- Carries rotor, brake hub and encoder of a servo motor, up to 6,700 rpm.
- Datum: mounting face, rearward positive. Neighbours, with bore and position:
- Output: 9 k6, from −20 to 0, M3 end hole.
- Lip seal 12, from 0.5 to 5.5.
- Bearing 12, 8 to 16, with a DIN 471 ring ahead of it and a shoulder behind.
- Balance ring 13.6, 26 to 30.
- Three rotor cores 13 JS6, 30 to 105, no keys.
- Balance ring 12.5, 105 to 109.
- Brake hub 11, 116.1 to 125.1, bonded, 3 × 3 × 8 key.
- Brake body 11, 128.5 to 150, not to touch.
- Bearing 8, 150.6 to 157.6.
- Encoder: 1:10 taper, 7.5 at 164 to 6.5 at 174, M3 screw.
- Load: 340 N across at −10, 4.1 N m.

Everything from the first balance ring back goes on from the rear, so the diameters step down from a 15 mm collar: 13.64, 13.015, 12.54, 10.98, then 8 at the bearing. Each piece passes freely over the seats behind its own, and the collar is the stop for ring and front bearing.

The shaft is turned from C45 bar and its seats are ground between centres, since the keyless cores depend on a js5 seat 0.015 over their nominal bore. The end holes carry the centres as well as the M3 threads. Undercuts 0.2 deep at both bearings let the wheel run out.

The lip seal's land is induction-hardened to 55 HRC from 0.5 to 5.5 before it is ground. The lip rubs at 4.2 m/s, which calls for that hardness; untreated C45 has only about 200 HB, and the lip would wear a groove in it. The hard skin is kept to 1 mm deep and ends short of the ring's groove at 6.9, so that groove and the root of the 9 mm output stay plain C45.

The belt's moment at the front bearing is 340 N × 22 mm = 7.5 N m. In the 11.6 mm undercut that is 49 MPa. The root of the 9 mm output bears more: 340 N × 10 mm gives 48 MPa of bending and 4.1 N m gives 29 MPa of shear, together 69 MPa. Even doubled for the square corner, that is within plain C45. The hub's seat is 0.02 under its bore for the bond, with a key seat 1.8 deep. A 10 mm neck clears the brake body by 0.5 all round.

CAD program (CadQuery, mm):

```python
"""Shaft."""

import math
import cadquery as cq

FRONT_BEARING, FRONT_BEARING_AT = (12, 28, 8), 8  # 6001: bore, outside, width
HOUSING_END = 150
REAR_BEARING, REAR_BEARING_AT = (8, 22, 7), 150.6  # 608
CORE_AT = 30
STACKS = 3
STACK_L = 25
RING_T = 4
CORE_FIT = 0.015  # a JS6 bore on a js5 seat, always tight; the press's nest lines the cores up by their ribs
RING_BORES = (13.6, 12.5)
RING_FIT = 0.04
KEY_W = 3
KEY_SEAT = 1.8
HUB_KEY_L = 8
HUB_PLAY = 0.02  # the brake's hub is keyed and bonded, and bears no stress from its fit
SHAFT_D, SHAFT_L = 9, 20
COLLAR_D, CORE_SEAT_D, NECK_SEAT_D, HUB_SEAT_D, BRAKE_NECK_D = 15, 13, 12.2, 11, 10
JOURNAL_FIT, UNDERCUT = 0.006, 0.2
SHAFT_RING_GROOVE = (11.5, 1.1)
TAPER_AT, TAPER_L, TAPER_D = 164, 10, (7.5, 6.5)  # 1:10 for the encoder
SHAFT_END = TAPER_AT + TAPER_L
END_TAP, END_DRILL, END_CONE_D = 9, 12, 4.4
BRAKE_L = 21.5
AIR_GAP = 0.12
PLATE_T = 2.8
HUB_L = 9
HUB_CLEAR = 0.5
BRAKE_AT = HOUSING_END - BRAKE_L
ARMATURE_AT = BRAKE_AT - AIR_GAP - PLATE_T
HUB_AT = ARMATURE_AT - HUB_CLEAR - HUB_L


def slope(angle):
    return math.tan(math.radians(angle))


def turned(*points):
    """A round piece from its (radius, z) outline."""
    return cq.Workplane("XZ").polyline(points).close().revolve(360, (0, 0, 0), (0, 1, 0))


ROTOR_FROM, ROTOR_TO = CORE_AT - RING_T, CORE_AT + STACKS * STACK_L + RING_T
HUB_MIDDLE = HUB_AT + HUB_L / 2
FRONT_SHOULDER = FRONT_BEARING_AT + FRONT_BEARING[2]
SHAFT_STEPS = [
    (SHAFT_D + JOURNAL_FIT, -SHAFT_L, 0, True),
    (FRONT_BEARING[0] + JOURNAL_FIT, 0, FRONT_SHOULDER, True),  # the seal's land, 0.5 to 5.5, is induction-hardened to 55 HRC before grinding
    (COLLAR_D, FRONT_SHOULDER, ROTOR_FROM, False),
    (RING_BORES[0] + RING_FIT, ROTOR_FROM, CORE_AT, True),
    (CORE_SEAT_D + CORE_FIT, CORE_AT, ROTOR_TO - RING_T, True),
    (RING_BORES[1] + RING_FIT, ROTOR_TO - RING_T, ROTOR_TO + 1, True),
    (NECK_SEAT_D, ROTOR_TO + 1, HUB_AT, False),
    (HUB_SEAT_D - HUB_PLAY, HUB_AT, ARMATURE_AT, True),
    (BRAKE_NECK_D, ARMATURE_AT, REAR_BEARING_AT, False),
    (REAR_BEARING[0] + JOURNAL_FIT, REAR_BEARING_AT, REAR_BEARING_AT + REAR_BEARING[2] + 1, True),
    (TAPER_D[0], REAR_BEARING_AT + REAR_BEARING[2] + 1, TAPER_AT, False)]
SHAFT_GROOVES = [
    (SHAFT_RING_GROOVE[0], FRONT_BEARING_AT - SHAFT_RING_GROOVE[1]),
    (FRONT_BEARING[0] - 2 * UNDERCUT, FRONT_SHOULDER - SHAFT_RING_GROOVE[1]),
    (REAR_BEARING[0] - 2 * UNDERCUT, REAR_BEARING_AT)]


def shaft_outline():
    """(radius, z) from the drive end to the encoder's taper; each ground step has a lead-in."""
    points = []
    for d, start, end, ground in SHAFT_STEPS:
        r = d / 2
        if end <= FRONT_SHOULDER:
            points += [(r - 0.5, start), (r, start + 0.5), (r, end)]
        else:
            points += [(r, start), (r, end - 0.9 * ground)]
    return points + [(TAPER_D[1] / 2, SHAFT_END)]


def end_hole():
    """A tapped M3 blind hole with its centring cone, from z = 0 downward."""
    thread, core = 3 / 2, 2.5 / 2
    cone = (END_CONE_D / 2 - thread) / slope(30)
    return turned(
        (0, 0), (END_CONE_D / 2, 0), (thread, -cone), (thread, -END_TAP),
        (core, -END_TAP), (core, -END_DRILL), (0, -END_DRILL - core / slope(70)))


shaft = turned((0, -SHAFT_L), *shaft_outline(), (0, SHAFT_END))
for floor, start in SHAFT_GROOVES:
    groove = (
        cq.Workplane("XY", origin=(0, 0, start))
        .circle((COLLAR_D + 1) / 2)
        .circle(floor / 2)
        .extrude(SHAFT_RING_GROOVE[1])
    )
    shaft = shaft.cut(groove)

shaft = shaft.cut(end_hole().rotate((0, 0, 0), (1, 0, 0), 180).translate((0, 0, -SHAFT_L)))
shaft = shaft.cut(end_hole().translate((0, 0, SHAFT_END)))

key = (
    cq.Workplane("YZ", origin=(HUB_SEAT_D / 2 - KEY_SEAT, 0, HUB_MIDDLE))
    .slot2D(HUB_KEY_L, KEY_W, 90)
    .extrude(KEY_W)
)
result = shaft.cut(key)
```
